- Turned by hand, it raises and lowers a mower's 9 N motor cup by 40 mm in 240 degrees, with five clicks.
- Datum: the guide's floor, on which it stands; z up, mm. Angles count from +x toward +y, with the drum at its middle setting.
- Cup: nylon, right-hand six-start thread, lead 60, root radius 43, crest radius 46.5, flanks 20 degrees, 5.4 thick at the crest. Only z 41 to 49.5 is threaded at every setting. Two flats, 36 from the axis at 90 and 270 degrees, interrupt the thread. The cup doesn't turn; at the middle setting the middle of a groove crosses z 45.5 at 24 degrees.
- Guide: bore radius 50.6, 9.5 deep. End stops from radius 52 to 58, z 9.5 to 16.5; they halt a fin that stands at 270 degrees after 120 degrees each way.
- Click spring: rounded nose of radius 3, pressing inward at 90 degrees, from z 14.5 to 26.5.
- Cap: rests at z 90.5, skirt bore 102.2. Its three 2.9 screws are at radius 57, at 30, 150 and 270 degrees, with ears at z 84.5.
- No grease; up to 70 °C.

Acetal slides on nylon without grease, so the drum is moulded in it. The bore's radius is 47 mm, clear of the cup's crests, and the wall is about 3.6 mm at the thread.

The cup offers thread at every setting only in a narrow band, so the drum's thread lies at z 45.5. It is six short lengths, one for each start, with 0.25 mm of play on each flank. They pull the cup down as well as lift it. Each covers 32 degrees. The spaces between them let the two cores meet inside, and the mould opens without unscrewing.

Five notches, 1.2 mm deep and 60 degrees apart, take the spring's nose. A fin on the outside reaches about radius 54.6 at its foot, where it meets the end stops. Three bosses take the cap's screws. Twenty-four small ribs round the upper part give a grip when the drum is run onto the cup.

CAD program (FreeCAD, mm):

```python
"""Height drum. Here z counts from the ground under the mower: the guide's floor, the brief's datum, is at z 89.5."""

import math
import FreeCAD as App
import Part
from FreeCAD import Vector

SLIGHT = math.tan(math.radians(0.55))  # mould draft on ribs, bosses and bores
BOSS = {2.2: 5, 2.9: 6.2, 3.5: 7.4, 4.2: 8.6}
PILOT = {2.2: 1.75, 2.9: 2.3, 3.5: 2.8, 4.2: 3.35}
SETTINGS = 5
DIAL_STEP = 60
LEAD, STARTS, ROOT_R, CREST_R, THREAD_PLAY = 60, 6, 43, 46.5, 0.25
THREAD_Z, THREAD_TURN = 135, 24  # the drum's thread lies in the middle of the cup's, so that it pulls as well as lifts at every height
DIAL_SWING = DIAL_STEP * (SETTINGS - 1) / 2
GUIDE_Z = 87
GUIDE_T = 2.5
GUIDE_TOP = 99
DRUM_FOOT, DRUM_TOP, DRUM_BORE_R, DRUM_R, DRUM_EAR_R, DRUM_EAR_Z, DRUM_EARS = GUIDE_Z + GUIDE_T, 180, 47, 51, 57, 174, (30, 150, 270)
LEAF_T = 0.6
LEAF_BEND_R = 2.4
NOTCH_R = 52.2


def tan(degrees):
    return math.tan(math.radians(degrees))


def polar(r, degrees):
    return r * math.cos(math.radians(degrees)), r * math.sin(math.radians(degrees))


def peg(d, z0, z1, at, draft=SLIGHT):
    """A round boss or hole, d across at z0, that narrows by draft toward z1."""
    length = abs(z1 - z0)
    return Part.makeCone(d / 2, d / 2 - draft * length, length, Vector(at[0], at[1], z0), Vector(0, 0, math.copysign(1, z1 - z0)))


def boss(screw, z0, z1, at):
    """A boss for a thread-forming screw, from its face at z0 to its narrower end at z1."""
    return peg(BOSS[screw], z1, z0, at, -SLIGHT)


def pilot(screw, z0, z1, at):
    """Its cored hole, from the boss's face at z0."""
    return peg(PILOT[screw], z0, z1, at)


def rib(a, b, t, z0, z1):
    """A drafted rib from a to b in plan, t thick at z0."""
    a, b = Vector(a[0], a[1], 0), Vector(b[0], b[1], 0)
    along = (b - a).normalize()
    across = Vector(along.y, -along.x, 0)

    def outline(z):
        inset = SLIGHT * abs(z - z0)
        u, n = along * inset, across * (t / 2 - inset)
        corners = [a + u + n, b - u + n, b - u - n, a + u - n]
        return Part.makePolygon([p + Vector(0, 0, z) for p in corners + corners[:1]])

    return Part.makeLoft([outline(z0), outline(z1)], True, True)


def around(shape, count, start=0):
    """Copies of a shape, evenly spaced about the z axis."""
    return [shape.rotated(Vector(0, 0, 0), Vector(0, 0, 1), start + k * 360 / count) for k in range(count)]


def thread(r0, half0, r1, half1, sweep, z):
    """A length of the right-hand six-start thread, centred on +x at height z."""
    def cut_at(angle):
        rise = z + LEAD * angle / 360
        corners = [Vector(*polar(r, angle), rise + h) for r, h in ((r0, -half0), (r1, -half1), (r1, half1), (r0, half0))]
        return Part.makePolygon(corners + corners[:1])
    return Part.makeLoft([cut_at(sweep * (k / 8 - 0.5)) for k in range(9)], True)


def thread_half(r):
    """Half the thickness of the cup's thread at radius r."""
    return 2.7 + (CREST_R - r) * tan(20)


def drum_r(z):
    return DRUM_R - abs(z - DRUM_EAR_Z) * SLIGHT


def bore(z):
    return DRUM_BORE_R + abs(z - THREAD_Z) * SLIGHT


def half(r):
    return LEAD / STARTS / 2 - thread_half(r) - THREAD_PLAY


ears = [polar(DRUM_EAR_R, angle) for angle in DRUM_EARS]
profile = [(bore(DRUM_FOOT) + 0.5, DRUM_FOOT), (drum_r(DRUM_FOOT) - 1, DRUM_FOOT), (drum_r(DRUM_FOOT), DRUM_FOOT + 1), (DRUM_R, DRUM_EAR_Z), (DRUM_R - 0.25, DRUM_TOP - 1), (DRUM_R - 1.25, DRUM_TOP),
           (bore(DRUM_TOP), DRUM_TOP), (DRUM_BORE_R, THREAD_Z), (bore(DRUM_FOOT), DRUM_FOOT + 0.6)]
section = Part.Face(Part.makePolygon([Vector(r, 0, z) for r, z in profile + profile[:1]]))
drum = section.revolve(Vector(0, 0, 0), Vector(0, 0, 1), 360)

turn = thread(ROOT_R + 0.6, half(ROOT_R + 0.6), DRUM_BORE_R + 0.6, half(DRUM_BORE_R + 0.6), 32, THREAD_Z)
drum = drum.fuse(around(turn, STARTS, THREAD_TURN)).removeSplitter()

for angle, at in zip(DRUM_EARS, ears):
    drum = drum.fuse([boss(2.9, DRUM_EAR_Z, DRUM_EAR_Z - 11, at), rib(polar(DRUM_R - 2, angle), at, 2.6, DRUM_EAR_Z, DRUM_EAR_Z - 11)]).removeSplitter()

# grip ribs
drum = drum.fuse(around(rib((DRUM_R - 2, 0), (DRUM_R + 2, 0), 2, DRUM_EAR_Z, THREAD_Z + 3), 24)).removeSplitter()

# meets the end stops
drum = drum.fuse(rib((0, 2 - DRUM_R), (0, -DRUM_R - 4.3), 4, DRUM_EAR_Z, GUIDE_TOP + 1.5)).removeSplitter()

# detent notches
for k in range(SETTINGS):
    drum = drum.cut(peg(2 * (LEAF_BEND_R + LEAF_T) + 0.4, DRUM_FOOT - 1, GUIDE_TOP + 18, polar(NOTCH_R, 90 - DIAL_SWING + k * DIAL_STEP)))

for at in ears:
    drum = drum.cut(pilot(2.9, DRUM_EAR_Z, DRUM_EAR_Z - 9.5, at))

result = drum.removeSplitter()
Part.show(result)
```
